A 24 V coil releases a motor's spring-applied brake by pulling a flat 78 mm steel armature across 0.12 mm. This part houses the coil, carries its flux and stops the armature. Depths run back from the pole face; angles run anticlockwise, seen from the rear.

- Coil spool: 40.2 mm bore, 60.8 mm outside, 22 mm long, potted in.
- Six 6 mm springs at 45 degrees and every 60, 72 N each, 20.12 mm long with the gap open.
- Three 6 mm posts on the pole face at 75, 195 and 315 degrees; their M3 screws enter 8 mm.
- Three M4 x 45 pan head screws at 15, 135 and 255 degrees, into threads 7.5 mm deep that start 12.1 mm in front. Their heads are 8 mm across and 3.1 mm high. They carry 7 Nm.
- All these sit at radius 35 mm.
- A 20 mm hub turns on the axis.
- Two leads exit at 90 degrees, through a rubber bush 5 mm across and 2.5 mm long behind the coil, then through the cover 18.4 mm back.
- Room: radius 39.5 mm to 22.3 mm depth, then 38.5 mm to 28.8 mm, with 9 mm pockets out to 39.5 mm for the M4 heads.
- 20,000 a year.

Flux has to run up the middle, across the armature and back down the rim, so the body is one piece of mild steel, turned from bar. The groove for the coil, from radius 20 to 31 mm and 23 mm deep, leaves 0.6 mm for potting outside the spool and sinks it 1 mm below the pole face. The floor behind is 5.5 mm thick. Its section at radius 20 mm is 2π x 20 x 5.5 = 691 mm², against 894 mm² for the inner pole.

The rim is 8 mm wide and centred on the 35 mm radius, so the 6.4 mm spring holes keep 0.8 mm of steel on either side. They are 20 mm deep, which gives the springs their length.

The long screws seat at 25.5 mm and enter their threads by 45 - 25.5 - 12.1 = 7.4 mm. The last 7 mm of the body is cut down to 76 mm to enter the cover's narrower end. A channel over back and rim holds the leads while the cover slides on. The pole faces are ground, as the gap is only 0.12 mm.

The model, in CadQuery:

```python
"""Magnet body."""

from math import radians, tan
import cadquery as cq

NOTCH_W = 9
M4_CLEAR = 4.5
PITCH = {2: 0.4, 3: 0.5, 4: 0.7}
CHAMFER = 0.5
BRAKE_D = 78
BRAKE_BORE = 21.5
BRAKE_PCD = 70
BOLT_START, SPRING_START, POST_START = 15, 45, 75
STROKE = 0.12
POST_THREAD = 9.5
POST_DRILL = 11
BODY_L, GROOVE_IN, GROOVE_OUT, GROOVE_DEPTH = 28.5, 20, 31, 23
BACK_D, BACK_L, BOLT_SEAT = 76, 7, 25.5
LEAD_HOLE, LEAD_HOLE_AT, LEAD_BUSH_L = 5, 31.5, 2.5
CHANNEL_W, CHANNEL_AT, CHANNEL_L = 7, 35.5, 14
SPRING_L = 20 + STROKE
SPRING_HOLE = 6.4


def lean(height, angle):
    return height * tan(radians(angle))


def arch(width, length, floor):
    """A half circle about the origin with straight flanks that run along +x, raised from the floor."""
    return (
        cq.Workplane("XY", origin=(0, 0, floor))
        .moveTo(0, -width / 2)
        .lineTo(length, -width / 2)
        .lineTo(length, width / 2)
        .lineTo(0, width / 2)
        .threePointArc((-width / 2, 0), (0, -width / 2))
        .close()
        .extrude(BODY_L)
    )


def ring(outer, inner, height):
    return cq.Workplane("XY").circle(outer / 2).circle(inner / 2).extrude(height)


def turned(*points):
    """A solid of revolution from its (r, z) corners."""
    return cq.Workplane("XZ").polyline(points).close().revolve(360, (0, 0), (0, 1))


def tapped(size, thread, depth):
    """A blind metric hole along +z, with the drill's point."""
    core = (size - PITCH[size]) / 2
    return turned((0, 0), (size / 2, 0), (size / 2, thread), (core, thread), (core, depth), (0, depth + lean(core, 31)))


def around(tool, start, count):
    """Copies of a tool on the pitch circle, each turned outward."""
    return (
        cq.Workplane("XY")
        .polarArray(BRAKE_PCD / 2, start, 360, count)
        .eachpoint(lambda loc: tool.val().moved(loc), True)
    )


body = (
    ring(BRAKE_D, BRAKE_BORE, BODY_L - BACK_L)
    .union(ring(BACK_D, BRAKE_BORE, BODY_L))
    .faces("<Z or >Z")
    .edges()
    .filter(lambda e: e.radius() > GROOVE_OUT)
    .chamfer(CHAMFER / 2)
    .cut(ring(2 * GROOVE_OUT, 2 * GROOVE_IN, GROOVE_DEPTH))
)
body = (
    body.polarArray(BRAKE_PCD / 2, SPRING_START, 360, 6)
    .circle(SPRING_HOLE / 2)
    .cutBlind(SPRING_L - STROKE)
)
body = body.cut(around(tapped(3, POST_THREAD, POST_DRILL), POST_START, 3))
body = body.polarArray(BRAKE_PCD / 2, BOLT_START, 360, 3).circle(M4_CLEAR / 2).cutThruAll()
body = body.cut(around(arch(NOTCH_W, NOTCH_W, BOLT_SEAT), BOLT_START, 3))

# it runs down the groove's wall as a pocket for the coil's joints, and on through the back
body = body.pushPoints([(0, LEAD_HOLE_AT)]).circle(LEAD_HOLE / 2).cutThruAll()

# the leads lie in this channel, over back and rim, while the cover slides on
for start, floor in ((LEAD_HOLE_AT, GROOVE_DEPTH + LEAD_BUSH_L), (CHANNEL_AT + CHANNEL_W / 2, BODY_L - CHANNEL_L)):
    channel = arch(CHANNEL_W, 10, floor).rotate((0, 0, 0), (0, 0, 1), 90)
    body = body.cut(channel.translate((0, start, 0)))

result = body
```
